This jaw of an air gripper is a bell crank: a sliding pin swings it, and a user's finger is screwed to it. Datum: its pivot axis, with the gripper's centre 13 mm to the right.
- Pivot: 3 mm dowel across a slot 7 mm wide, whose floor is 5 mm below
- Drive: 2 mm pin at 13 mm, moving from 1.55 above the pivot to 1.2 below; this turns the jaw from 9° open to 3° past upright
- The pin sits in a rod head 2 mm thick and 4.4 wide. Only the space behind the head is free; the opposite jaw uses the front
- Under the head the rod has a crosshead, 9 mm wide and filling the slot's thickness. Its top stays 3.6 mm below the pin's axis, and the arm must pass over it
- The opposite arm passes overhead, its underside 2.2 mm above a line through its own pivot, 26 mm away, and tilting with it
- The jaw slides in from the left, onto the fitted pin
- Pin force 27 N steady, about 50 N in blows, for 10 million cycles
- Finger: two M3 screws, 13.5 and 21.5 mm above the pivot
- Light; 1,200 a year

Low mass and repeated blows point to 7075-T6, milled from bar and hard anodised so that eye and fork resist wear. The jaw is 6.85 mm thick, which leaves 0.15 in the slot before coating.

The arm must duck under the opposite one, so it slopes down at 30° to a round head of 2.3 mm radius. From 10.2 mm outwards it is thinned to a 2.3 mm fork at the back, clear of the rod head. An open slot of 2.08 mm takes the pin, and its mouth flares so that the jaw finds the pin as it slides in.

Closing loads the lower tine. The arm's underside drops by 0.8 mm there, which makes the tine 1.96 mm deep; 27 N at 1.3 mm then gives about 24 MPa. The 50 N blows weigh more: about 44 MPa there as the jaws stop open, and 107 MPa in the upper tine, only 1.26 mm deep, as they stop closed. That is a swing of ±53 MPa, which 7075-T6 bears for 10 million cycles even if hard anodising halves its usual ±160 MPa. A 2 mm radius joins arm and finger. The finger is 4.7 mm deep and tapped right through, for nearly the full 4.7 mm of thread.

The model, in CadQuery:

```python
"""Left jaw, about its pivot: u runs along the arm to the centre (+X), v along the finger (+Z), and +Y is the back."""

from math import cos, radians, tan
import cadquery as cq

M3 = 3
PIVOT_X = 13
LEAD = 0.3
OPEN_ANGLE = 9
JAW_W, JAW_EDGE = 6.85, 0.15
JAW_INNER, JAW_OUTER, JAW_TIP = 2, 2.7, 25
JAW_CORNER = 0.3
EYE_D = 3.07
ARM_ROOT, ROOT_R = 5.3, 2
FINGER_HOLES = (13.5, 21.5)  # two M3 finger threads
FINGER_MOUTH = 3.4
LEFT_SLOPE, NECK_R = 30, 1.3
HEAD_U, HEAD_R = 11.8, 2.3  # round head of the left arm
HEAD_END = 14.2
ROOF_LENGTH = 13.2  # here it only sets, through NOSE_U, how far out the mouth of the fork is cut
LAP_U, LAP_T = 10.2, 2.3  # each arm is thinned to a fork beside the rod head
FORK_V, FORK_W, FORK_U = -0.5, 2.08, 12.8  # slot for the drive pin
FLARE_U, FLARE_ANGLE = 13.5, 30  # its mouth flares by 0.4 a side, beyond the track of the pin
BELLY_FROM, BELLY_TO, BELLY_V = 9, 11.5, -3.5  # each arm deepens under its fork, for the tine that bears the grip and the opening blow
ARM_X = cos(radians(OPEN_ANGLE))
HEEL = (-JAW_OUTER, -JAW_OUTER)
BELLY = [(BELLY_FROM, -JAW_OUTER), (BELLY_TO, BELLY_V)]
NOSE_U = JAW_INNER + ROOF_LENGTH * ARM_X


def nearest(body, points):
    """The edges across the jaw that are nearest to the (u, v) points."""
    across = body.edges("|Y")
    return body.newObject([across.edges(cq.selectors.NearestToPointSelector((u, 0, v))).val() for u, v in points])


def finger_corners():
    """Root and tip, which both jaws share."""
    return [(JAW_INNER, ARM_ROOT), (JAW_INNER, JAW_TIP), (-JAW_OUTER, JAW_TIP)]


def left_outline():
    """The arm slopes down to a neck and ends in a round head."""
    slope_end = (HEAD_U, ARM_ROOT - (HEAD_U - JAW_INNER) * tan(radians(LEFT_SLOPE)))
    head_top = FORK_V + HEAD_R
    front = cq.Workplane("XZ", origin=(0, JAW_W / 2, 0))
    head = front.moveTo(HEAD_U, FORK_V).circle(HEAD_R).extrude(JAW_W)
    body = (
        front.polyline([*finger_corners(), HEEL, *BELLY, (HEAD_END, BELLY_V), (HEAD_END, head_top), (HEAD_U, head_top), slope_end])
        .close()
        .extrude(JAW_W)
        .union(head)
    )
    body = nearest(body, [(HEAD_U - HEAD_R, FORK_V + 1)]).fillet(NECK_R)
    body = nearest(body, [(JAW_INNER, ARM_ROOT), *BELLY]).fillet(ROOT_R)
    return nearest(body, [*finger_corners()[1:], HEEL, (HEAD_END, BELLY_V), (HEAD_END, head_top)]).fillet(JAW_CORNER)


def flare(half, end):
    """Corners of the mouth of a fork, half wide each side of its middle, flared as far as u = end."""
    wide = half + (end - FLARE_U) * tan(radians(FLARE_ANGLE))
    return [(end, FORK_V + wide), (FLARE_U, FORK_V + half), (FLARE_U, FORK_V - half), (end, FORK_V - wide)]


part = left_outline().faces("<Y or >Y").edges().chamfer(JAW_EDGE)

# Lap: room for the rod head and the other fork
lap = (
    cq.Workplane("XY")
    .box(PIVOT_X, JAW_W - LAP_T, JAW_TIP, centered=(False, False, True))
    .translate((LAP_U, -JAW_W / 2, 0))
)
part = part.cut(lap)

# Fork slot with its flared mouth
slot = (
    cq.Workplane("XZ")
    .pushPoints([(FORK_U + PIVOT_X / 2, FORK_V)])
    .slot2D(PIVOT_X + FORK_W, FORK_W)
    .extrude(-JAW_W / 2)
)
mouth = cq.Workplane("XZ").polyline(flare(FORK_W / 2, NOSE_U)).close().extrude(-JAW_W / 2)
part = part.cut(slot.union(mouth))

# Pivot eye
for plane, y in (("XZ", -JAW_W / 2), ("ZX", JAW_W / 2)):
    part = (
        part.copyWorkplane(cq.Workplane(plane, origin=(0, y, 0)))
        .pushPoints([(0, 0)])
        .cskHole(EYE_D, EYE_D + 2 * LEAD, 90, depth=JAW_W / 2)
    )

# Finger threads
part = (
    part.copyWorkplane(cq.Workplane("YZ", origin=(JAW_INNER, 0, 0)))
    .pushPoints([(0, v) for v in FINGER_HOLES])
    .cskHole(M3, FINGER_MOUTH, 90, depth=JAW_INNER + JAW_OUTER)
)

result = part
```
